- Left side plate of a rover's camera mast, 90 mm wide over both plates.
- Datum: rear edge and top of the deck it stands on; x forward, z up.
- Deck: M6 screws come from below at x = 18, 75 and 132, 19 mm in from the plate's outer face.
- Antenna bar: underside at z = 435, M5 screws from above at x = 16 and 54, also 19 mm in.
- Camera mount: M5 screws at x = 328 and 362, z = 346.
- Rungs with M5 ends at (10, 60), (10, 160), (10, 260), (10, 360), (102, 62), (59, 188), (96, 314), (226, 350).
- Aluminium sheet webs join the inner face at x = 38 and 65, and at z = 340.
- The camera head turns below z = 333 within 190 mm of x = 345. Its leads turn with it and loop out to 240 mm between z = 120 and 270.
- This plate carries 100 N at x = 345 in a 3 g bump. Outdoors, 20 a year.

The load is light: 100 N x 309 mm = 31 N m in the column. A 3 mm sheet 72 mm deep sees 31,000 / (3 x 72²/6) = 12 MPa. So 5052 sheet is enough. It folds and welds well, and is anodised after welding.

The outline is a column with a foot and a forward arm. The column's front edge stays 83 mm clear of the turning head and 33 mm clear of its leads. The foot widens to 150 mm to reach all three deck screws. The arm's lower edge runs at z = 335, just above the head, and its depth tapers toward the tip as the bending falls.

Foot and top are folded inward as 30 mm flanges. They carry clinch nuts, three M6 and two M5, because a spanner can hardly get between the finished mast's plates. All rung and mount holes are plain 5.5 mm, cut with the outline by laser.

The model, in CadQuery:

```python
"""Left cheek. x forward from the rover's middle, y up from the ground, z inward from the outer face.
The deck's rear edge is at x = -280 and its top at y = 500."""

import math

import cadquery as cq

CLEAR = {2: 2.4, 3: 3.4, 4: 4.5, 5: 5.5, 6: 6.6, 8: 9}
CLINCH_HOLE = {3: 4.2, 4: 5.4, 5: 6.4, 6: 8.7}
SHEET_T = 3  # also the inside bend radius
DECK_Z = 500
DECK_Y = (-280, -130)
MAST_W, MAST_TOP, MAST_FRONT, MAST_FLANGE, MAST_BOLT_X = 90, 935, -208, 30, 26
MAST_ARM_Z, MAST_TIP = 835, (92, 860)
MAST_FOOT_BOLTS, MAST_TOP_BOLTS = (-262, -205, -148), (-264, -226)
RUNGS = [(-270, z) for z in range(560, 861, 100)] + [(-178, 562), (-221, 688), (-184, 814), (-54, 850)]
BAR_Y = -245
BAR_W = 70
PAN_Y = 65
MOUNT_Z = 840
MOUNT_T = 12
MOUNT_BOLTS = (-17, 17)


def flange(start, end, y, way, t, leg):
    """A right-angle bend of inside radius t, with a straight leg, from x = start to end.
    y: where it starts, on the sheet's face that lies outside the bend. way: 1 for up, -1 for down."""
    s = math.sqrt(0.5)
    return (
        cq.Workplane("YZ", origin=(start, y, 0))
        .moveTo(0, 0)
        .threePointArc((way * 2 * t * s, 2 * t * (1 - s)), (way * 2 * t, 2 * t))
        .lineTo(way * 2 * t, leg)
        .lineTo(way * t, leg)
        .lineTo(way * t, 2 * t)
        .threePointArc((way * t * s, 2 * t - t * s), (0, t))
        .close()
        .extrude(end - start)
    )


t, (y0, y1) = SHEET_T, DECK_Y
low, high, top_end = DECK_Z + 2 * t, MAST_TOP - 2 * t, BAR_Y + BAR_W / 2
corners = [(y0, low), (y1, low), (y1, 533), (MAST_FRONT, 617), (MAST_FRONT, 778), (y1 - 5, MAST_ARM_Z), (MAST_TIP[0], MAST_ARM_Z), MAST_TIP, (top_end, high), (y0, high)]

cheek = cq.Workplane("XY").polyline(corners).close().extrude(t)
for (x, y), r in zip(corners, [0, 0, 10, 30, 40, 15, 6, 6, 0, 0]):
    if r:
        cheek = cheek.edges("|Z").edges(cq.selectors.NearestToPointSelector((x, y, t / 2))).fillet(r)

holes = (
    cq.Workplane("XY")
    .pushPoints(RUNGS + [(PAN_Y + y, MOUNT_Z + MOUNT_T / 2) for y in MOUNT_BOLTS])
    .circle(CLEAR[5] / 2)
    .extrude(t)
)
cheek = (
    cheek.cut(holes)
    .union(flange(y0, y1, low, -1, t, MAST_FLANGE))
    .union(flange(y0, top_end, high, 1, t, MAST_FLANGE))
)

for d, z, way, places in ((6, DECK_Z, -1, MAST_FOOT_BOLTS), (5, MAST_TOP, 1, MAST_TOP_BOLTS)):
    bolts = (
        cq.Workplane("XZ", origin=(0, z, 0))
        .pushPoints([(y, MAST_W / 2 - MAST_BOLT_X) for y in places])
        .circle(CLINCH_HOLE[d] / 2)
        .extrude(way * t)
    )
    cheek = cheek.cut(bolts)

result = cheek
```
